- Hinge pin for the knee of a wearable chair; it joins the thigh link to the strut.
- Thigh link: two cheeks, 34 mm over their outer faces and 27.2 mm between. Measured from the outer face of the first cheek, that cheek has an 8.5 H7 bore right through; the far cheek has an 8 H7 bore.
- Strut head between them: two flanged PTFE-lined bushes, bore 7.99 to 8.055 mm, 27 mm over the flanges. Each bears over 2.7 mm, centred 10.4 mm from the middle of the joint.
- Load: 3.5 kN across the pin when the wearer sits. The joint swings at every step, through 97° at most.
- All turning must take place in the bushes; the aluminium cheeks are only 3.4 mm thick and would wear.
- It must come out for service, and weight counts.
- Sweat and dust. 4,000 needed a year.

The pin must stand still in the cheeks and turn in the bushes. A collar of 8.53 mm under the head is pressed into the 8.5 mm bore, which stops rotation; the rest is ground to 7.96 mm and passes freely through the bushes and the far cheek. An 11 mm head and an E-clip groove at the other end keep it in place.

Tempered 420 stainless gives a hard running surface that stands sweat. Each side carries 1.75 kN, with about 5 mm from the middle of the cheek to the middle of the bush's bearing: 8.7 N·m over a section modulus of 44 mm³ is about 200 MPa. That leaves room for a 4.5 mm bore, drilled from the head to save weight. The bore stops 2.4 mm before the clip's groove, where the 6 mm core would otherwise be left with a 0.75 mm wall.

CAD program (CadQuery, mm):

```python
"""Knee pin."""

import cadquery as cq

PIVOT_D = 8
PIN_PLAY = 0.04
COLLAR_D = 8.5
COLLAR_TIGHT = 0.03
COLLAR_LENGTH = 3
PIVOT_BORE, PIVOT_SOLID = 4.5, 1  # the bore's diameter, and how much its depth from the top of the head falls short of the grip
PIVOT_CLIP = (6, 12, 0.7)
PIVOT_HEAD = (11, 1.2)
PIN_TAIL = 1.5
THIGH_W = 34


def clevis_profile(d, grip, head, clip, collar=0):
    """Half the section of a headed pin with a groove for an E-clip: radius, and length from under the head."""
    r, groove = (d - PIN_PLAY) / 2, (grip + 0.2, grip + 0.25 + clip[2])
    end = groove[1] + PIN_TAIL
    neck = [(collar / 2, 0), (collar / 2, COLLAR_LENGTH - 0.5), (r, COLLAR_LENGTH)] if collar else [(r, 0)]
    return [(0, -head[1]), (head[0] / 2, -head[1]), (head[0] / 2, 0), *neck, (r, groove[0]), (clip[0] / 2, groove[0]), (clip[0] / 2, groove[1]),
            (r, groove[1]), (r, end - 0.4), (r - 0.4, end), (0, end)]


grip = THIGH_W
profile = clevis_profile(PIVOT_D, grip, PIVOT_HEAD, PIVOT_CLIP, COLLAR_D + COLLAR_TIGHT)

pin = cq.Workplane("XZ").polyline(profile).close().revolve(360, (0, 0), (0, 1))
bore = cq.Workplane("XY", origin=(0, 0, -PIVOT_HEAD[1])).circle(PIVOT_BORE / 2).extrude(grip - PIVOT_SOLID)

result = pin.cut(bore)
```
